- Lid over the wiring opening on top of a toy drone's body.
- Axes: x across, y toward the tail, z up from the ground.
- It lies over a deck that passes through y = -20, z = 154.8 and falls 8° toward the tail. At y = -20 it meets a step that leans 12° toward the nose.
- Its outside continues the body's. At the step the body has roof corners at x = ±22.5, z = 158 and a ridge at z = 165. At the deck its half width is about 26 mm at the step, 27 at y = 50 and 18 at the tail, y = 94.
- Two posts on the centre line carry it, with tops at y = -14.5, z = 158.5 and y = 69.5, z = 149.3. A 2 mm thread-forming screw comes up through each and stands 4.4 mm out.
- A 2.8 mm stub at y = -8 reaches z = 165.
- No flight load; it is gripped by hand and sometimes lands upside down.
- 60,000 a year.

The lid needs stiffness under a hand and a clean joint with the body. I mould it in ABS. At about 115 mm long it fills from one end through a 1.2 mm wall.

The screws come from below, so the outside shows none. Two 4.2 mm bosses hang from the roof and stand on the posts, with 1.6 mm pilot holes 5.6 mm deep for the 4.4 mm of screw. The rim stays 0.2 mm clear of deck and step. The posts therefore set the height, and a slightly warped rim can't lift the lid.

The roof rises to about z = 167 behind the step, which clears the stub. A 1 mm raised band runs along each side. The wall follows it on the inside, so the band has no thick spot to sink. The boss roots do: 2.0 mm of ABS lies over the front pilot hole and 2.4 mm over the rear one, which may leave faint marks on the roof. Core pins 0.8 mm longer would bring that down to 1.2 and 1.6 mm. That lessens the marks but may not end them: the bosses' own walls are about 1.4 mm thick where they meet the 1.2 mm roof, and a faint ring can still show. Bosses and skin all draw along z, so a plain two-part mould, parted along the rim, makes it.

CAD program (FreeCAD, mm):

```python
"""Canopy."""

import math
import FreeCAD as App
import Part
from FreeCAD import Vector

WALL = 1.2
SKIRT = 5  # the body's halves meet at a seam, SEAM_Z, below the lid; the skin is drawn at least this far past it
PILOT = 1.6
BOSS = 4.2
PILOT_DEPTH = 5.6
SEAM_Z = 131
BODY_ROWS = [(-96, 19, 18, 135.5, 14, 138, 138.7, 0.17), (-80, 26, 23.5, 140.5, 15, 145.5, 147, 0.37), (-62, 34, 29.5, 145, 17, 151.5, 154, 0.6),
             (-42, 38, 32, 147.5, 20, 156, 160, 0.9), (-22, 39, 32, 148, 22.5, 158, 165, 0.8), (0, 39, 31.5, 148, 23, 158, 167.4, 0.8),
             (25, 37.5, 30.5, 146, 22, 156.5, 166, 0.8), (50, 34, 29, 142, 20, 153.5, 162.5, 0.8), (72, 30.5, 27, 138.5, 16.5, 150, 156.5, 0.6),
             (88, 27.5, 25, 136, 13.5, 145.5, 149.5, 0.4), (99, 24.5, 22.5, 134.5, 11.5, 140.5, 143, 0.3)]
NOSE_Y, TAIL_Y = -93, 96
NOSE_LEAN, TAIL_LEAN = 5, 12
DECK_Y, DECK_Z, DECK_SLOPE, STEP_LEAN = -20, 154.8, 8, 12  # the deck under the canopy, and the step in front of it
CANOPY_SCREWS = [(-14.5, 158.5), (69.5, 149.3)]  # y and z of the posts' tops, on which the bosses stand
CANOPY_GAP = 0.2
RAIL, RAIL_H = [(20.5, -24), (32, -24), (32, 30), (27, 55), (13.5, 84), (18.5, 45), (20.5, 10)], 1  # the raised band along each side of the canopy


def tan(angle):
    return math.tan(math.radians(angle))


def prism(points, half):
    """A polygon of y and z, drawn out by half to each side."""
    corners = [Vector(-half, y, z) for y, z in points]
    return Part.Face(Part.makePolygon(corners + corners[:1])).extrude(Vector(2 * half, 0, 0))


def inset(points, by):
    """An anticlockwise polygon with every side moved inward."""
    moved = []
    for a, b, c in zip(points[-1:] + points, points, points[1:] + points[:1]):
        n, m = (Vector(0, 0, 1).cross(Vector(*q) - Vector(*p)).normalize() for p, q in ((a, b), (b, c)))
        corner = Vector(*b) + (n + m) * (by / (1 + n.dot(m)))
        moved.append((corner.x, corner.y))
    return moved


def between(rows, x):
    """The row at x, on curves through the given rows that never overshoot them."""
    rates = [[(v - u) / (b[0] - a[0]) for u, v in zip(a, b)] for a, b in zip(rows, rows[1:])]
    slopes = [rates[0], *([2 * p * q / (p + q) if p * q > 0 else 0 for p, q in zip(a, b)] for a, b in zip(rates, rates[1:])), rates[-1]]
    k = min(max(sum(r[0] <= x for r in rows) - 1, 0), len(rows) - 2)
    h = rows[k + 1][0] - rows[k][0]
    t = (x - rows[k][0]) / h
    return [(1 + 2 * t) * (1 - t) ** 2 * a + t * (1 - t) ** 2 * h * p + t * t * (3 - 2 * t) * b + t * t * (t - 1) * h * q
            for a, b, p, q in zip(rows[k], rows[k + 1], slopes[k], slopes[k + 1])]


def steps(first, last, count):
    return [first + (last - first) * k / (count - 1) for k in range(count)]


def bowed(a, b, rise, normal):
    """An arc from a to b that stands rise off its chord."""
    middle = (a + b) * 0.5 + (b - a).cross(normal).normalize() * rise
    return Part.Arc(a, middle, b).toShape()


def body_section(y, wall):
    """Flank, facet and roof above the seam."""
    _, half, sx, sz, rx, rz, ridge, camber = between(BODY_ROWS, y)
    skirt = SKIRT + 2 + 3 * wall
    slope = (between(BODY_ROWS, y + 1)[6] - between(BODY_ROWS, y - 1)[6]) / 2
    foot = half + (half - sx) * skirt / (sz - SEAM_Z)
    right = [(foot, SEAM_Z - skirt), (sx, sz), (rx, rz)]
    corners = inset(right + [(0, ridge)] + [(-x, z) for x, z in reversed(right)], wall * math.hypot(1, slope))
    rises = (0, 0.4, camber, camber, 0.4, 0)
    points = [Vector(x, y, z) for x, z in corners]
    edges = [bowed(a, b, rise, Vector(0, -1, 0)) if rise else Part.LineSegment(a, b).toShape()
             for a, b, rise in zip(points, points[1:], rises)]
    return Part.Wire(edges + [Part.LineSegment(points[-1], points[0]).toShape()])


def fuselage_skin(wall):
    profile = [(y + way * (z - SEAM_Z) * tan(lean), z) for y, way, lean, z in
               ((NOSE_Y, 1, NOSE_LEAN, 110), (TAIL_Y, -1, TAIL_LEAN, 110), (TAIL_Y, -1, TAIL_LEAN, 180), (NOSE_Y, 1, NOSE_LEAN, 180))]
    sections = [body_section(y, wall) for y in steps(BODY_ROWS[0][0], BODY_ROWS[-1][0], 16)]
    return Part.makeLoft(sections, True, False, False, 8).common(prism(inset(profile, wall), 60))


def deck_z(y):
    return DECK_Z - (y - DECK_Y) * tan(DECK_SLOPE)


def over_deck(step=0.0, down=0.0):
    """The corner that the canopy takes: behind the step, above the deck."""
    y, end = DECK_Y - step, TAIL_Y + 40
    return prism([(y, deck_z(y) - down), (end, deck_z(end) - down), (end, 200), (y - 45 * tan(STEP_LEAN), 200)], 35 + step)


def rail_section(wall, height):
    """A rail's outline at that height; its draft of 3 degrees rounds the hollow corners."""
    by = height * tan(3)
    up = Vector(0, 0, 1)
    points = [Vector(x, y, SEAM_Z + 6 + height) for x, y in reversed(inset(RAIL, wall))]
    corners = []
    for a, b, c in zip(points[-1:] + points, points, points[1:] + points[:1]):
        n, m = (b - a).cross(up).normalize(), (c - b).cross(up).normalize()
        if n.cross(m).z > 0:
            arc = Part.ArcOfCircle(Part.Circle(b, up, by), math.atan2(n.y, n.x), math.atan2(m.y, m.x))
            corners.append((b + n * by, b + m * by, [arc.toShape()]))
        else:
            corner = b + (n + m) * (by / (1 + n.dot(m)))
            corners.append((corner, corner, []))
    edges = []
    for before, corner in zip(corners[-1:] + corners, corners):
        edges.append(Part.LineSegment(before[1], corner[0]).toShape())
        edges.extend(corner[2])
    return Part.Wire(edges)


def canopy_skin(wall):
    """The fuselage's skin with the two rails on it."""
    skin = fuselage_skin(wall)
    raised = skin.translated(Vector(0, 0, RAIL_H))
    # the rails start inside the skin
    rail = Part.makeLoft([rail_section(wall, 3), rail_section(wall, 30)], True, True)
    rails = [rail, rail.mirror(Vector(0, 0, 0), Vector(1, 0, 0))]
    return skin.fuse([r.common(raised) for r in rails])


def canopy_inside():
    """The room under the canopy, around the bosses."""
    inside = canopy_skin(WALL)
    for y, z in CANOPY_SCREWS:
        height = 175 - z
        inside = inside.cut(Part.makeCone(BOSS / 2, BOSS / 2 + height * tan(0.6), height, Vector(0, y, z)))
    return inside


canopy = canopy_skin(0).common(over_deck(-CANOPY_GAP, -CANOPY_GAP))
canopy = canopy.cut(canopy_inside())
for y, z in CANOPY_SCREWS:
    canopy = canopy.cut(Part.makeCylinder(PILOT / 2, PILOT_DEPTH, Vector(0, y, z)))

result = canopy
Part.show(result)
```
